This plate carries a server CPU cooler and presses it onto the processor. Sizes are from the centre of its top face, x across and y along the airflow. Solder joins fins to the top, and below it a copper plate, 54 x 72 x 2.9 mm, whose top lies 1.6 mm down and whose lower face must stand proud. Four flattened pipes, 7.7 x 3 mm, lie 0.1 mm below the top. Two come from the right at y = -6 and 3, veer forward, towards -y, by 33 and 22 degrees, in bends of 18 mm radius that start at x = 19.7 and 17.5, and end at x = -21.5. Two come from the left at y = 12 and 21 and end at x = 21.5. All rise clear by x = ±32.1. Sprung screws pull 82 N each at y = ±53, at x = ±23 or ±32.5 at either end. Their 8.8 mm seats, with 6.3 mm spigots, rest 0.5 mm down, and 9 mm clips stop 2.3 mm down. M3 screws hold a fan bracket at (±35, -23). 50,000 a year.

The outline is 78.6 x 117 mm, enough to take the screws at y = ±53. At 50,000 a year I die-cast it in A380, 4 mm thick, with 2 degrees of draft, and nickel plate it for soldering.

A window 9.2 mm wide follows each pipe. The windows merge where the pipes run side by side, and at least 6 mm of plate remains outside them. A seat 54.4 x 72.4 mm locates the copper plate, which stands 0.5 mm proud.

The corners are sunk 0.3 mm and relieved below to 2 mm, which puts the clips at their level. All eight screw positions have 6.5 mm holes with spot faces 0.2 mm deep, so the cooler can face either way. Bending at the corner's root is about 82 x 6.5 / (22.3 x 2² / 6) = 36 MPa. The two bracket holes are tapped M3 through the full thickness.

CAD program (CadQuery, mm):

```python
"""Base plate."""

from math import cos, hypot, radians, sin, tan
import cadquery as cq

BASE_W, BASE_L, BASE_T, BASE_R, BASE_DRAFT = 78.6, 117, 4, 1, 2
EAR_W, EAR_L, EAR_SINK, EAR_T = 22.3, 12, 0.3, 2
MOUNT_NARROW, MOUNT_WIDE, MOUNT_L, MOUNT_HOLE = 46, 65, 106, 6.5  # SP3 socket; both pairs at both ends, so that the fan can face either way
SPOT_D, SPOT_DEPTH = 9.2, 0.2  # a spot face round each of these holes
WINDOW_W, WINDOW_X, WINDOW_R = 9.2, 33, 1  # the window follows the pipes
FOOT_X, FOOT_Y = 35, -23
M3 = 3
CONTACT_W, CONTACT_L, CONTACT_R, CONTACT_PLAY = 54, 72, 2, 0.2
CONTACT_SEAT = 1.6  # the plate's top lies so far under the deck, and its face stands proud of the base
FLAT_T = 3
SOLDER = 0.1
PIPES = [(-6, -6, 30, 1, 33), (3, 3, 50, 1, 22), (12, 29.2, 50, -1, 0), (21, 37.5, 30, -1, 0)]  # two legs veer over the processor's front dies
PIPE_R = 18
PIPE_BACK = 35.5
PIPE_TAIL = 21.5
PIPE_DEPTH = SOLDER + FLAT_T / 2


def pipe_bend(foot, y, z):
    """The span of a pipe's U, and the radius of its bends."""
    span = hypot(y - foot, z + PIPE_DEPTH)
    return span, min(PIPE_R, span / 2)


def pipe_track(foot, y, z, side, veer, reach, half):
    """A lower leg's track, half as wide to each side, drawn on under its U as far as reach from the middle."""
    track = cq.Workplane(cq.Plane((0, foot, 0), (side, 0, 0), (0, 0, 1)))
    if veer:
        end = PIPE_BACK - pipe_bend(foot, y, z)[1]
        angle = radians(veer)
        middle, bend = [(end - PIPE_R * sin(a), PIPE_R * (cos(a) - 1)) for a in (angle / 2, angle)]
        tail = (-PIPE_TAIL, bend[1] - (bend[0] + PIPE_TAIL) * tan(angle))
        track = (
            track.moveTo(reach, 0)
            .lineTo(end, 0)
            .threePointArc(middle, bend)
            .lineTo(*tail)
            .wire()
            .offset2D(half)
        )
    else:
        track = track.center((reach - PIPE_TAIL) / 2, 0).slot2D(reach + PIPE_TAIL + 2 * half, 2 * half)
    return track.extrude(-BASE_T)


def drafted(width, length, radius, depth):
    """A rounded block that widens away from its sketch."""
    sketch = cq.Sketch().rect(width, length).vertices().fillet(radius)
    return cq.Workplane("XY").placeSketch(sketch).extrude(depth, taper=-BASE_DRAFT)


tracks = cq.Workplane("XY")
for p in PIPES:
    tracks = tracks.union(pipe_track(*p, WINDOW_X - WINDOW_W / 2, WINDOW_W / 2 + WINDOW_R))
outline = tracks.faces(">Z").wires().val().offset2D(-WINDOW_R)[0]  # rounds the tongues between the pipes
outline_below = outline.offset2D(BASE_T * tan(radians(BASE_DRAFT)), "intersection")[0]
window = cq.Solid.makeLoft([outline, outline_below.moved(cq.Location((0, 0, -BASE_T)))], True)

base = (
    cq.Workplane("XY")
    .placeSketch(cq.Sketch().rect(BASE_W, BASE_L).vertices().fillet(BASE_R))
    .extrude(-BASE_T, taper=BASE_DRAFT)
    .cut(cq.Workplane(obj=window))
)
# The corners are sunk on top and relieved below, to clear the socket's nuts
for z, depth in ((-EAR_SINK, EAR_SINK), (-EAR_SINK - EAR_T, -BASE_T)):
    ear = drafted(2 * EAR_W, 2 * EAR_L, BASE_R, depth)
    for x in (-BASE_W / 2, BASE_W / 2):
        for y in (-BASE_L / 2, BASE_L / 2):
            base = base.cut(ear.translate((x, y, z)))
# seat of the contact plate
seat = drafted(CONTACT_W + 2 * CONTACT_PLAY, CONTACT_L + 2 * CONTACT_PLAY, CONTACT_R, -BASE_T)
base = base.cut(seat.translate((0, 0, -CONTACT_SEAT)))
for pair in (MOUNT_NARROW, MOUNT_WIDE):
    base = (
        base.copyWorkplane(cq.Workplane("XY", origin=(0, 0, -EAR_SINK)))
        .rarray(pair, MOUNT_L, 2, 2)
        .cboreHole(MOUNT_HOLE, SPOT_D, SPOT_DEPTH)
    )
base = (
    base.copyWorkplane(cq.Workplane("XY"))
    .pushPoints([(-FOOT_X, FOOT_Y), (FOOT_X, FOOT_Y)])
    .hole(M3)
)

result = base
```
